When an inspection drone backs away from a tree or a mast, twigs and loose wires can catch behind its two rear arm hinges; a small deflector on the body's side, just behind each hinge, has to lead them past. Take as datum a point on the flat upright wall, 1 mm behind the hinge's 2 mm thick flange: the hinge's barrel stands 11 mm out from the wall 8 mm ahead of it, while the wall stays flat for 13 mm behind it, 11 mm below and 22 mm above. It carries nothing but light knocks, weight counts, and 4,000 a year are needed, alike for left and right.

A ramp is all that the job needs. It fills the 13 mm of flat wall, is 21 mm high, and climbs at about 40° to 8.5 mm from the wall, so that a twig meets the hinge's barrel near its outer edge and not at its root. The ramp starts with a step of 1.2 mm, since a feather edge wouldn't fill in the mould.

It is a hollow cup in PC-ABS with walls of about 1.1 mm, open toward the body and glued on by its rim. That keeps it light, and needs no screw or hole in the body's wall. Upper and lower faces lean in by 6°, which releases it from a simple two-part mould. It is symmetrical about its middle height, so one piece turned over serves the other side.

The part in build123d (millimetres):

```python
"""Hinge fairing. A hollow ramp that sheds twigs and wires from a rear hinge."""

import math
from build123d import *

DRAFT = 1  # degrees
FAIRING = (13, 8.5, 21)
X = Vector(1, 0, 0)
Y = Vector(0, 1, 0)
CUT = Mode.SUBTRACT
SIDE = Plane((0, 0, 0), x_dir=X, z_dir=-Y)  # sketches in x and z


def slope(depth, degrees=DRAFT):
    return depth * math.tan(math.radians(degrees))


def anticlockwise(corners):
    area = sum(a[0] * b[1] - a[1] * b[0] for a, b in zip(corners, [*corners[1:], corners[0]]))
    return [c[:2] for c in (corners if area > 0 else reversed(corners))]


def outline(corners, radius=0, on=Plane.XY):
    """A polygon with round corners; a corner's third figure is its own radius."""
    with BuildSketch() as sketch:
        Polygon(*anticlockwise(corners), align=None)
        for c in corners:
            if r := c[2] if len(c) > 2 else radius:
                fillet(sketch.vertices().sort_by_distance((*c[:2], 0))[0], r)
    return on * sketch.sketch


def panel(xs, ys, radius=0, on=Plane.XY):
    return outline([(xs[0], ys[0]), (xs[1], ys[0]), (xs[1], ys[1]), (xs[0], ys[1])], radius, on)


def fairing_body(inset=0):
    length, depth, high = FAIRING
    ramp = [(-length, 0), (1 - length, 1.2), (-3.4, depth)]
    sections = [panel((x + inset * (1.4, 1.4, 0.4)[k], -slope(y) - inset), (inset + slope(y, 6) - high / 2, high / 2 - slope(y, 6) - inset), 1.5 - inset, SIDE.offset(inset * (k == 2) - y)) for k, (x, y) in enumerate(ramp)]
    with BuildPart() as body:
        loft(sections, ruled=True)
    return body.part


with BuildPart() as part:
    add(fairing_body())
    add(fairing_body(1.1), mode=CUT)

result = part.part
```
